- Carries gearmotor and worm in a prosthetic finger, and swings with them about the knuckle.
- Datum: knuckle pin axis. x along the motor, y toward the finger's back, z across.
- Pin: 2.96 mm. A fixed gear sector on it is 5 mm wide and 13.2 mm in diameter; the frame swings 90° round it.
- The knuckle base's cheeks stand at z ±4.2.
- Worm: 7.5 mm diameter, 6 mm long, centred at x 0, y 9.15.
- Motor: 10 mm diameter, face at x 7.3, 25 mm long, with an M5.5 × 0.5 nose 2.2 mm long.
- Worm bearings: a flanged guide (6 × 0.8 mm flange, 5.03 mm body) in front; an M5.5 × 0.5 cap, 3.1 mm long, behind.
- Housing: inside faces at z ±5.05; it bears at y 13.
- A grip pad 9.8 mm wide, x 13.5 to 32.6, needs support clear of the motor. Two motor leads pass to the knuckle.
- Load: 350 N at the mesh.
- 1,000 a year.

Worm and sector mesh properly only if pin and worm axis keep their 9.15 mm. I put both bores in one block of 7075, milled and anodised.

- The worm's bore and both M5.5 threads are cut in one line, so motor, guide and cap are coaxial.
- The worm drops into a pocket from the back, 7.9 mm wide and 7.64 mm long, which also holds the guide's flange and the cap's end. The pocket opens below onto the sector.
- Two lugs, z 2.6 to 4.1 on each side, fit between sector and cheeks. The mesh's 350 N gives about 350 / (3 × 2.7) = 43 MPa in their bores, lead-in deducted.
- The cap's thread has 2.3 mm of wall to hold the thrust; its outer end lies 0.18 mm inside the frame.
- A shelf 3.2 mm thick runs out to x 30.5 for the pad, 1.55 mm below the motor, so grip force doesn't press on its case. A groove in it, 2.2 × 1.7 mm, takes the leads.

The part in FreeCAD (millimetres):

```python
"""Drive frame. Holds motor, worm and knuckle pin in one piece, so the gear centres don't depend on the housing. Its shelf carries the grip pad, clear of the motor."""

import math
import FreeCAD as App
import Part
from FreeCAD import Vector

PLAY = 0.04  # the worm's end play
LEAD_IN = 0.3
MODULE = 0.6
TEETH = 19
SHIFT = 0.45
WORM_PITCH_D, WORM_L = 6.3, 6
LEAD_ANGLE = math.degrees(math.asin(MODULE / WORM_PITCH_D))  # 5.5 degrees: with its plain thrust faces it locks down to a friction of 0.06
LEAD = math.pi * MODULE / math.cos(math.radians(LEAD_ANGLE))
PITCH_R = TEETH * LEAD / math.tau
CENTRES = round(PITCH_R + SHIFT * MODULE + WORM_PITCH_D / 2, 2)
MOTOR_FACE = 7.3
NOSE_D = 5.5
NOSE_THREAD_L = 2.6
FINE_PITCH = 0.5
GUIDE_T = 0.8
FRAME_BORE = NOSE_D - FINE_PITCH
THRUST_FACE = (WORM_L + PLAY) / 2
WORM_POCKET = (7.9, 2 * (THRUST_FACE + GUIDE_T))
WORM_FLOOR = 5.6
FRAME_W, FRAME_BACK, FRAME_LOW, FRAME_TOP = 10, -6.3, 4.2, 13
LUG_R, LUG_IN, LUG_OUT = 3.2, 2.6, 4.1
SHELF_LOW, SHELF_TOP, SHELF_END, LEAD_GROOVE = -0.6, 2.6, 30.5, (2.2, 1.7)  # groove: wide, deep
PIN_D = 3


def polar(radius, degrees, centre=(0, 0)):
    return centre[0] + radius * math.cos(math.radians(degrees)), centre[1] + radius * math.sin(math.radians(degrees))


def belt(*circles):
    """The face inside a belt led anticlockwise round circles (x, y, r); a negative r bends it inward, 0 is a corner."""
    spans = []
    for (x0, y0, r0), (x1, y1, r1) in zip(circles, circles[1:] + circles[:1]):
        out = math.degrees(math.atan2(y1 - y0, x1 - x0) - math.acos(round((r0 - r1) / math.hypot(x1 - x0, y1 - y0), 12)))
        spans.append((polar(r0, out, (x0, y0)), polar(r1, out, (x1, y1)), out))
    edges = []
    for (x, y, r), (_, arrive, before), (leave, onward, after) in zip(circles, spans[-1:] + spans, spans):
        if r:
            turn = (after - before) % 360 - 360 * (r < 0)
            middle = polar(r, before + turn / 2, (x, y))
            edges.append(Part.Arc(Vector(*arrive, 0), Vector(*middle, 0), Vector(*leave, 0)).toShape())
        if math.dist(leave, onward) > 1e-6:
            edges.append(Part.LineSegment(Vector(*leave, 0), Vector(*onward, 0)).toShape())
    return Part.Face(Part.Wire(edges))


def pocket(width, length, low, high):
    """A block from y = low to high, width along z and length along x, with its upright edges rounded."""
    block = Part.makeBox(length, high - low, width, Vector(-length / 2, low, -width / 2))
    return block.makeFillet(1.05, [e for e in block.Edges if e.BoundBox.YLength > 0.1])


MESH_WINDOW = (12, WORM_FLOOR + 0.1)  # length and height of the step that clears the sector
LEAD_WELL = 9.6

body = belt((FRAME_BACK, FRAME_LOW, 0), (MOTOR_FACE, FRAME_LOW, 0), (MOTOR_FACE, FRAME_TOP, 0), (FRAME_BACK + 0.6, FRAME_TOP - 0.6, 0.6))
body = body.translated(Vector(0, 0, -FRAME_W / 2)).extrude(Vector(0, 0, FRAME_W))
shelf = belt((-LUG_R, FRAME_LOW, 0), (0, 0, LUG_R), (4.6, SHELF_LOW - 1.6, -1.6), (SHELF_END, SHELF_LOW, 0), (SHELF_END, SHELF_TOP, 0),
             (MOTOR_FACE + 1.55, SHELF_TOP + 1.55, -1.55), (MOTOR_FACE, FRAME_LOW, 0))
shelf = shelf.translated(Vector(0, 0, -LUG_OUT)).extrude(Vector(0, 0, 2 * LUG_OUT))
frame = body.fuse(shelf).removeSplitter()

for length, height in [(2 * LEAD_WELL, FRAME_LOW), MESH_WINDOW]:
    frame = frame.cut(pocket(2 * LUG_IN, length, -LUG_R - 1, height))
frame = frame.cut(pocket(*WORM_POCKET, WORM_FLOOR, FRAME_TOP))  # the worm is laid in from above
frame = frame.cut(Part.makeBox(SHELF_END - MOTOR_FACE, LEAD_GROOVE[1], LEAD_GROOVE[0], Vector(MOTOR_FACE, SHELF_LOW, -LEAD_GROOVE[0] / 2)))

# pin hole, countersunk at 90 degrees
sink_r = PIN_D / 2 + LEAD_IN
frame = frame.cut(Part.makeCylinder(PIN_D / 2, 2 * LUG_OUT + 2, Vector(0, 0, -LUG_OUT - 1)))
frame = frame.cut(Part.makeCone(sink_r, 0, sink_r, Vector(0, 0, -LUG_OUT)))

X = Vector(1, 0, 0)
frame = frame.cut(Part.makeCylinder(FRAME_BORE / 2, MOTOR_FACE, Vector(0, CENTRES, 0), X))
frame = frame.cut(Part.makeCylinder(NOSE_D / 2, -FRAME_BACK, Vector(FRAME_BACK, CENTRES, 0), X))  # M5.5 x 0.5 at both ends
frame = frame.cut(Part.makeCylinder(NOSE_D / 2, NOSE_THREAD_L, Vector(MOTOR_FACE - NOSE_THREAD_L, CENTRES, 0), X))

result = frame.removeSplitter()
Part.show(result)
```
